- This plate rests on a table's end and carries a 10 kg machine hung behind it.
- Datum: the axis of an 8 mm steel hinge pin, 10.5 mm above the table and 3 mm behind its end.
- The pin sits in two steel cheeks 64.4 mm apart, with a 1.5 mm felt washer inside each. The washers should hold the plate wherever it is turned.
- The plate folds 90° down between the cheeks.
- In use it stops on a steel tongue 40 mm wide and 2 mm thick, whose top edge is level with the axis, 12 to 14 mm behind it.
- A 1.5 mm rubber pad goes underneath.
- It may reach 80 mm in from the table's end.
- Worst load: 490 N upward, 27 mm ahead of the axis, near one side.
- It carries a label.
- 2,000 a year, indoors.

The load tries to lift the nose, so a tail behind the pin has to press on the tongue: 490 × 27 / 13 = about 1,020 N. With the load itself, the pin bears 1,510 N. I lay it in a cradle over the plate's full 62 mm width, which gives 3 MPa.

Glass-filled nylon carries that, and moulding forms hinge, wedge and tail in one piece. Solid, the 20 mm hinge barrel would sink and warp. A slot above the pin and a groove at the tail's root core it out. The plate is hollow underneath with 3.5 mm walls, and two ribs run into the cradle.

The nose reaches 72 mm in from the table's end. The sides' draft of 0.7° leaves the plate 61.8 mm wide at the pin. That squeezes each felt washer by 0.2 mm, which gives the friction for folding. A recess 0.6 mm deep takes the label.

CAD program (FreeCAD, mm):

```python
"""Table plate. The hinge pin lies in a cradle across the plate's whole width, and the ribs run into it"""

import math
import FreeCAD as App
import Part
from FreeCAD import Vector

FRONT = 17
HINGE_Y = 3
HINGE_Z = 10.5
HINGE_D = 20
HINGE_PIN = 8
PLATE_HALF, PLATE_NOSE, PLATE_NOSE_TOP, PAD_T = 31, -72, 12, 1.5
CRADLE_FRONT, CRADLE_KNEE, CRADLE_TOE, CRADLE_BACK, CRADLE_TOP = -10, -3.5, -4.5, 7.2, -3  # the plate's bed for the hinge pin, from the pin's axis
TAIL_GROOVE = (4, 1.2)  # width, and height of its roof above the pin's axis; it cores out the root of the plate's tail


def prism(outline, start, end, draft):
    """A solid from height start to end; it narrows toward end by draft. outline: gives the wire for an inset."""
    inset = abs(end - start) * math.tan(math.radians(draft))
    wide = outline(0).translated(Vector(0, 0, start))
    narrow = outline(inset).translated(Vector(0, 0, end))
    return Part.makeLoft([wide, narrow], True, True)


def across(side, half):
    """Extrudes a side view, drawn as (y, z), from x = -half to half."""
    solid = Part.Face(side).extrude(Vector(0, 0, 2 * half))
    solid.translate(Vector(0, 0, -half))
    turn = App.Placement(Vector(0, 0, 0), App.Rotation(Vector(1, 1, 1), 120))  # x to y, y to z, z to x
    return solid.transformed(turn.toMatrix())


def plan(*corners):
    """A closed wire through (x, y) corners; a third number rounds that corner."""
    points = [Vector(p[0], p[1], 0) for p in corners]
    bends = []  # start, middle and end of each corner
    for i, p in enumerate(corners):
        at = points[i]
        if len(p) == 3:
            u = (points[i - 1] - at).normalize()
            v = (points[(i + 1) % len(points)] - at).normalize()
            half = u.getAngle(v) / 2
            reach = p[2] / math.tan(half)
            middle = at + (u + v).normalize() * (p[2] / math.sin(half) - p[2])
            bends.append((at + u * reach, middle, at + v * reach))
        else:
            bends.append((at, None, at))
    edges = []
    for i, (start, middle, end) in enumerate(bends):
        edges.append(Part.LineSegment(bends[i - 1][2], start).toShape())
        if middle is not None:
            edges.append(Part.Arc(start, middle, end).toShape())
    return Part.Wire(edges)


def oblong(x0, x1, y0, y1, r):
    return plan((x0, y0, r), (x1, y0, r), (x1, y1, r), (x0, y1, r))


def plate_side(inset):
    """The table plate from the side, about its hinge: a wedge that runs into the hinge's barrel."""
    r, low, nose = HINGE_D / 2 - inset, PAD_T - HINGE_Z - inset, PLATE_NOSE - HINGE_Y
    top = Vector(0, r, 0)
    foot = Vector(0 if inset else math.sqrt(r**2 - low**2), low, 0)
    edges = Part.makePolygon([
        top,
        Vector(-9, r, 0),
        Vector(-12, r - 3, 0),
        Vector(nose - 1, PLATE_NOSE_TOP - HINGE_Z - inset, 0),
        Vector(nose - 1, low, 0),
        foot,
    ]).Edges
    if inset:
        edges.append(Part.LineSegment(foot, top).toShape())
    else:
        edges.append(Part.Arc(foot, Vector(r, 0, 0), top).toShape())
    return Part.Wire(edges)


def cradle_side(inset):
    """The front of the hinge pin's cradle from the side; it slants back under the pin"""
    front, low = CRADLE_FRONT + inset, PAD_T - HINGE_Z - 1
    return plan((front - 0.3, 12), (front, CRADLE_KNEE, 4), (CRADLE_TOE + inset, low), (21, low), (21, 12))


low, nose, wall = PAD_T - HINGE_Z, PLATE_NOSE - HINGE_Y, 3.5
outline = lambda i: plan((-PLATE_HALF + i, nose + i, 9 - i), (PLATE_HALF - i, nose + i, 9 - i), (PLATE_HALF - i, 20), (-PLATE_HALF + i, 20))

room = prism(lambda i: outline(wall + i), low - 1, 12, 0.7)
room = room.cut(across(cradle_side(0), PLATE_HALF))
corners = []
for e in room.Edges:
    c = e.CenterOfMass
    if CRADLE_FRONT - 1 < c.y < 0 and low < c.z < 11 and abs(c.x) > wall:
        corners.append(e)
room = room.makeFillet(2.5, corners)
room = room.common(across(plate_side(wall), PLATE_HALF))
for x in (-10, 10):
    rib = Part.makePolygon([
        Vector(x - 1.1, nose, 10),
        Vector(x + 1.1, nose, 10),
        Vector(x + 0.85, nose, -10),
        Vector(x - 0.85, nose, -10),
        Vector(x - 1.1, nose, 10),
    ])
    room = room.cut(Part.Face(rib).extrude(Vector(0, -nose, 0)))  # ribs

slope = math.degrees(math.atan2(HINGE_Z + HINGE_D / 2 - 3 - PLATE_NOSE_TOP, -11 - nose))
face = App.Placement(Vector(0, nose - 1, PLATE_NOSE_TOP - HINGE_Z), App.Rotation(Vector(1, 0, 0), slope))

side = across(plate_side(0), PLATE_HALF + 1)
tail = plan((0, 0), (FRONT - HINGE_Y, 0), (FRONT - HINGE_Y - 0.1, 3), (6.4, 7.6))  # tail that bears on the steel tongue
side = side.fuse(across(tail, PLATE_HALF + 1)).removeSplitter()
(width, depth), y = TAIL_GROOVE, CRADLE_BACK
groove = plan((y - 0.2, low), (y + width + 0.2, low), (y + width, depth, 1.9), (y, depth, 1.9))
side = side.cut(across(groove, PLATE_HALF + 2))

plate = prism(outline, low, 12, 0.7).common(side)
plate = plate.cut(room)
label = prism(lambda i: oblong(-27.5 + i, 27.5 - i, 5 + i, 59 - i, 1.5 - i), 1, -0.6, 12)
plate = plate.cut(label.transformed(face.toMatrix()))  # recess for the label
slot = prism(lambda i: oblong(-27 + i, 27 - i, -7.5 + i, 3.5 - i, 5.4 - i), HINGE_D / 2 + 1, CRADLE_TOP, 1)
plate = plate.cut(slot)  # slot over the pin
pin = Part.makeCylinder((HINGE_PIN + 0.2) / 2, 2 * PLATE_HALF + 2, Vector(-PLATE_HALF - 1, 0, 0), Vector(1, 0, 0))
plate = plate.cut(pin)

result = plate.removeSplitter()
Part.show(result)
```
